A quadcopter's speed controller sheds about 14 W into air of up to 40 °C stirred by the rotors, and this sink takes that heat from twelve transistors through 5 mm square pads centred at x = ±3, ±9 and ±21.5, y = ±16.5 mm from the stack's centre. Four M3 screws on a 30.5 mm square pass through it, with 6 mm rubber grommets bearing on both faces, and no more than 5 mm of height is free between them. Its underside is 2.2 mm above the board, where a wire socket 2.9 mm high and 10 mm wide stands at one end from x = -20 outward; 20,000 a year.

The pads' outer edges set the plan: 50 x 38 mm covers all twelve. Aluminium 6063 conducts well and extrudes cleanly, so the finned section comes as bar and is sawn to width, then notched and drilled.

It is 4 mm high, with a 1.2 mm base that spreads the heat and twelve slots 2 mm wide. That gives about 45 cm² of surface. At an assumed 60 W/m²K in moving air, it runs 14 / (0.0045 x 60) = 52 K above the air, to be tested.

Slots are left out along the two screw lines. The solid ribs there are 7.1 mm wide, so each 6 mm grommet has a full seat.

The socket is taller than the gap, so the end is cut away 7 mm deep and 13 mm wide. Both ends get the notch, and the sink then fits either way round. The silicone pads and the 2.2 mm gap insulate it from the board. Black anodising helps it radiate, but is too thin to count on as insulation, as the screws can rub through it.

The part in OpenSCAD (millimetres):

```openscad
// Heat sink. It lies over the speed controller's transistors. It is notched at both ends, so that it clears the harness socket either way round.

$fn = 96;

M3_HOLE = 3.2;
STACK = 30.5;                       // standard flight-stack square
GROMMET_D = 6;
SINK_L = 50;
SINK_W = 38;
SINK_H = 4;
SINK_BASE = 1.2;
SINK_SLOT = 2;
SINK_NOTCH_X = 18;
SINK_NOTCH_W = 13;
SINK_NOTCH_R = 1.8;
FIN_PITCH = STACK / 10;
EPS = 0.01;

STACK_HOLES = [for (x = [-1, 1], y = [-1, 1]) [x, y] * STACK / 2];
SINK_SLOTS = [for (k = [-8:7]) let (x = (k + 0.5) * FIN_PITCH) if (abs(abs(x) - STACK / 2) > GROMMET_D / 2) x];


module rounded_rectangle(size, r) {
    offset(r) offset(delta = -r) square(size, center = true);
}


module sink() {
    difference() {
        translate([-SINK_L / 2, -SINK_W / 2, 0])
            cube([SINK_L, SINK_W, SINK_H]);

        for (x = SINK_SLOTS)
            translate([x - SINK_SLOT / 2, -SINK_W / 2 - EPS, SINK_BASE])
                cube([SINK_SLOT, SINK_W + 2 * EPS, SINK_H - SINK_BASE + EPS]);

        for (side = [-1, 1])
            translate([side * SINK_L / 2, 0, -EPS])
                linear_extrude(SINK_H + 2 * EPS)
                    rounded_rectangle([SINK_L - 2 * SINK_NOTCH_X, SINK_NOTCH_W], SINK_NOTCH_R);

        for (p = STACK_HOLES)
            translate([p[0], p[1], -EPS])
                cylinder(d = M3_HOLE, h = SINK_H + 2 * EPS);
    }
}


sink();
```
